Current of up to 10.3 A has to enter a vacuum furnace through a ceramic tube 64 mm long with two 1.1 mm bores, 2.72 mm apart, which carry two separate circuits. This conductor, 800 a year, runs through one bore: outside the furnace it joins a flexible lead of three twisted 0.8 mm tantalum strands, 1.7 mm across, and inside it laps the 0.7 mm tantalum heater wire by 3 mm. Together with a 1.5 mm long collar fixed on at the furnace end, it must also keep the tube from sliding away, with 0.3 mm of end play, and it must stop short of a heater ring that lies 5.3 mm beyond the tube.

The twisted lead is 1.7 mm across and can't enter a 1.1 mm bore, so a single solid wire takes the current through. At 1 mm it has 0.79 mm² against the heater's 0.38 mm², and so makes about half the heat per length at the same temperature. Tantalum welds to both the lead and the heater, and stands the heat in vacuum.

A head upset on the outer end holds the tube and gives the lead a face to be welded to. It is 1.6 mm across, nearly as wide as the lead, and overlaps the bore by 0.25 mm all round. Two such heads side by side stay 1.1 mm apart, which matters because they belong to different circuits.

The shank is 68.8 mm long: 64 for the tube, 0.3 for end play, 1.5 for the collar and 3 for the lap. It ends 0.5 mm short of the heater ring. Straightened wire needs no other shaping than heading and cutting.

CAD program (FreeCAD, mm):

```python
"""Terminal. A solid lead, lap welded to a filament's tail. Its head and a collar trap the lead tube."""

import FreeCAD as App
import Part
from FreeCAD import Vector

FLOOR_TOP_Z = 150
BASE_SHIELD_T, BASE_SHIELDS = 0.2, 4
HEAD_H = 0.6
END_PLAY = 0.3
SHIELD_SPACER_L = 2
BASE_TOP_Z = FLOOR_TOP_Z + BASE_SHIELDS * (SHIELD_SPACER_L + BASE_SHIELD_T)
BUSH_TOP_Z = BASE_TOP_Z + 1.2  # alumina ends here, short of the heaters
LEAD_TUBE_Z = 96
TERMINAL_D, TERMINAL_COLLAR_D, TERMINAL_COLLAR_L, LAP_L = 1, 1.6, 1.5, 3
TAIL_Z = BUSH_TOP_Z + END_PLAY + TERMINAL_COLLAR_L
TERMINAL_L = TAIL_Z + LAP_L - LEAD_TUBE_Z
d = TERMINAL_D
length = TERMINAL_L
head_d = TERMINAL_COLLAR_D

head = Part.makeCylinder(head_d / 2, HEAD_H)
rod = Part.makeCylinder(d / 2, length, Vector(0, 0, -length))

result = head.fuse(rod).removeSplitter()
Part.show(result)
```
